A hoist's rope drum turns on two fixed stub axles, one in each side plate of the frame. Measure z outward from the plate's outer face.

- Plate: 19 thick steel, with an 80 bore; it may be drilled and tapped.
- Drum bearing: 70 bore, from z = -120 to z = -96. It needs 0.5 of axial float.
- Radial load at the bearing: 26 kN on the worse side.
- A drive shaft passes through the middle, with a coupling of 40 diameter that must turn freely.
- A gear case or motor mount sits on the plate over the axle and is centred by it, in a recess of 140 diameter and 12.5 depth. It must carry none of the drum's load.
- 40 a year.

The bearing overhangs the plate by 89, so the axle has to resist tilting as well as carry. A press fit in 19 mm of plate would be a poor clamp, so the axle gets a flange on the outer face, 140 x 12, with eight M10 screws on a 110 circle. The moment there is 26,000 x 108 = 2.8 kN m, or about 12.8 kN on the worst screw.

The screws are countersunk, because the recess leaves only 0.5 over the flange. The flange's rim is turned 0.05 under 140 and centres whatever sits over it.

It is turned from 42CrMo4: 70 for the bearing, a shoulder 0.5 behind it, 80 through the plate, then the flange. The 48 bore clears the coupling by 4 all round. At the plate's inner face the stress is 26,000 x 89 / 43,700 = 53 MPa.

CAD program (build123d, mm):

```python
"""Drum axle. Hollow, for the drive shaft; its flange is screwed to the side plate, and centres the gear case or the motor bracket.

Here z = 0 is the middle of the drum, and the plate's outer face lies at z = FRAME_OUT = 414."""

import math
from build123d import *

SLIP = 0.02
DRUM_BEARING = (70, 125, 24)
DRUM_SEAT = 294
DRUM_FLOAT = 0.5
FRAME_IN = 395
FRAME_T = 20
FRAME_FACING = 1
FRAME_OUT = FRAME_IN + FRAME_T - FRAME_FACING  # faced and bored after welding
AXLE_HOLE = 80
AXLE_FLANGE = 140
AXLE_FLANGE_T = 12
AXLE_SCREW_PCD, AXLE_SCREW_D, AXLE_SCREW_HOLE = 110, 10, 11  # eight countersunk screws hold each drum axle to its side plate
COUNTERSINK = 2.24  # head of an ISO 10642 screw, in diameters


def polar(radius, angle, centre=(0, 0)):
    return centre[0] + radius * math.cos(math.radians(angle)), centre[1] + radius * math.sin(math.radians(angle))


def bolt_circle(diameter, count, start=0):
    return [polar(diameter / 2, start + 360 * k / count) for k in range(count)]


def outline(corners, plane=Plane.XY):
    """A face through corners (x, y), or (x, y, radius) where one is rounded."""
    area = sum(a[0] * b[1] - a[1] * b[0] for a, b in zip(corners, corners[1:] + corners[:1]))
    with BuildSketch(plane) as sketch:
        Polygon(*(c[:2] for c in (corners if area > 0 else corners[::-1])), align=None)
        for x, y, radius in (c for c in corners if len(c) == 3):
            fillet(sketch.vertices().sort_by_distance((x, y, 0))[0], radius)
    return sketch.sketch


def turned(start, outside, inside=(), edge=0.8):
    """The half section of a turned piece. From z = start, each step is (diameter, up to z); outer edges are chamfered."""
    def chain(steps):
        starts = [start, *(z for _, z in steps)]
        return [Vector(d / 2, z) for (d, end), begin in zip(steps, starts) for z in (begin, end)]

    points, corners = chain(outside) + chain(inside or [(0, outside[-1][1])])[::-1], []
    for before, point, after in zip(points[-1:] + points, points, points[1:] + points[:1]):
        size = min(edge, (point - before).length / 3, (after - point).length / 3)
        if point.X and size > 0.25 and (point - before).cross(after - point).Z > 0:
            corners += [point + (other - point).normalized() * size for other in (before, after)]
        else:
            corners.append(point)
    return outline([(c.X, c.Y) for c in corners], Plane.XZ)


AXLE_SCREWS = bolt_circle(AXLE_SCREW_PCD, 8, 22.5)


def raised(points, z):
    return [(x, y, z) for x, y in points]


with BuildPart() as part:
    steps = [(DRUM_BEARING[0] - SLIP, DRUM_SEAT + DRUM_BEARING[2] + DRUM_FLOAT), (AXLE_HOLE - 0.05, FRAME_OUT), (AXLE_FLANGE - 0.05, FRAME_OUT + AXLE_FLANGE_T)]
    revolve(turned(DRUM_SEAT - 2, steps, [(48, FRAME_OUT + AXLE_FLANGE_T)]), Axis.Z)
    with Locations(*raised(AXLE_SCREWS, FRAME_OUT + AXLE_FLANGE_T)):
        CounterSinkHole(AXLE_SCREW_HOLE / 2, COUNTERSINK * AXLE_SCREW_D / 2, AXLE_FLANGE_T, counter_sink_angle=90)

result = part.part
```
